The cushion of a gym seat lies on a 12 mm plywood board, 383 mm long and 306 mm at its widest, with rounded corners. A 1 mm vinyl cover is stretched over it, wrapped round the board and stapled underneath. Users of up to 1,350 N sit on it, with the backs of their thighs over its front edge during leg extensions. The flanges of two tee nuts stand 1.5 mm above the board. 2,000 are needed each year.

Thighs press on the edge and the vinyl has to stretch over it, so the edge matters as much as the thickness. I have the cushion moulded in foam, since cutting from sheet would leave square edges to trim by hand.

It follows the board's outline and is 49 mm thick, which buries the tee nuts. All round the top the edge is rounded to 26 mm, leaving 23 mm of straight side above the board for the cover to pull down against.

The top covers about 0.10 m², so a 1,350 N user presses with some 13 kPa on average. The foam's firmness has to be settled by sitting tests.

The model, in CadQuery:

```python
"""Seat foam."""

import cadquery as cq

SEAT_EDGE, SEAT_THICK, PAD_ROUND, BOARD, VINYL = [(128, 0, 36), (160, -175, 420), (128, -385, 110)], 62, 27, 12, 1


edge = SEAT_EDGE
inset = VINYL
bottom = BOARD
top = SEAT_THICK - VINYL

corners = edge + [(-x, y, r) for x, y, r in reversed(edge)]
r_back, r_side, r_front = [r - inset for x, y, r in edge]

result = (
    cq.Workplane("XY", origin=(0, 0, bottom))
    .polyline([c[:2] for c in corners])
    .close()
    .offset2D(-inset, "intersection")
    .extrude(top - bottom)
    .edges("|Z and (>X or <X)")
    .fillet(r_side)
    .edges("|Z and >Y")
    .fillet(r_back)
    .edges("|Z and <Y")
    .fillet(r_front)
    .faces(">Z")
    .edges()
    .fillet(PAD_ROUND - inset)
)
```
